- Guides one edge of a drone's battery tray, which is pushed in and pulled out by hand many times a day.
- Datum: the machine's centre line and the top of the 3 mm rail that it stands on.
- Screws come up through the rail: three M3 x 10, at 99.5 mm from the centre line and 80 mm apart.
- Tray: a plate 3 mm thick and 191.2 mm wide over 190 mm of its length. Behind that, wider ears must stop against the guide's end.
- A locking pin's nut and thread hang 4 mm below the tray and must pass over the rail.
- The battery, 130 mm wide, and its straps pass between the two guides.
- Load: 63 N per side in a hard landing.
- Dust, mud and gloved hands; wanted 0.8 mm of side play in all.
- 600 a year.

One constant section does the whole job, so the guide is sawn from a 6063 profile. Milling then opens the ends and the holes are tapped; anodising finishes it.

The section is 11 x 10.5 mm with a groove 4 mm deep. Its inner face stands 92 mm from the centre line, which leaves 184 mm for the battery. The groove's bottom, at 96 mm, gives the tray 0.4 mm on each side.

The groove is 3.6 mm high for the 3 mm tray, so a little dirt doesn't jam it. It starts 4.5 mm above the rail, and the pin's thread clears the rail by 0.5 mm.

The screws run up the middle of the solid web behind the groove, with 2 mm of metal on either side and 7 mm of thread in use. Both mouths flare by 1.8 mm up and down over 7 mm, to catch a tray held at a slant. At 190 mm long, the guide's end meets the ears.

The model, in CadQuery:

```python
"""Tray guide. x = 0 is its inner face, 92 mm from the machine's centre line, and x points outward; y = 0 is the middle of its length, z = 0 the top of the rail."""

import cadquery as cq

PLATE_T = 3
GUIDE_W = 11
GUIDE_H = 10.5
GUIDE_L = 190
GUIDE_SCREWS = (-80, 0, 80)
GROOVE_Z, GROOVE_H, GROOVE_DEPTH = 4.5, PLATE_T + 0.6, 4
FLARE, FLARE_L = 1.8, 7  # the grooves' mouths
GUIDE_SCREW_X = (GUIDE_W + GROOVE_DEPTH) / 2
GUIDE_SECTION = [(0, 0), (GUIDE_W, 0), (GUIDE_W, GUIDE_H), (0, GUIDE_H), (0, GROOVE_Z + GROOVE_H), (GROOVE_DEPTH, GROOVE_Z + GROOVE_H), (GROOVE_DEPTH, GROOVE_Z), (0, GROOVE_Z)]


def make_tray_guide():
    guide = cq.Workplane("XZ").polyline(GUIDE_SECTION).close().extrude(GUIDE_L / 2, both=True)
    for s in (-1, 1):  # flared mouths
        end, inner = s * GUIDE_L / 2, s * (GUIDE_L / 2 - FLARE_L)
        mouth = (
            cq.Workplane("YZ")
            .polyline([(end, GROOVE_Z - FLARE), (end, GROOVE_Z + GROOVE_H + FLARE), (inner, GROOVE_Z + GROOVE_H), (inner, GROOVE_Z)])
            .close()
            .extrude(GROOVE_DEPTH)
        )
        guide = guide.cut(mouth)
    return (
        guide.copyWorkplane(cq.Workplane("XY", origin=(0, 0, GUIDE_H)))
        .pushPoints([(GUIDE_SCREW_X, y) for y in GUIDE_SCREWS])
        .hole(3)  # M3
    )


result = make_tray_guide()
```
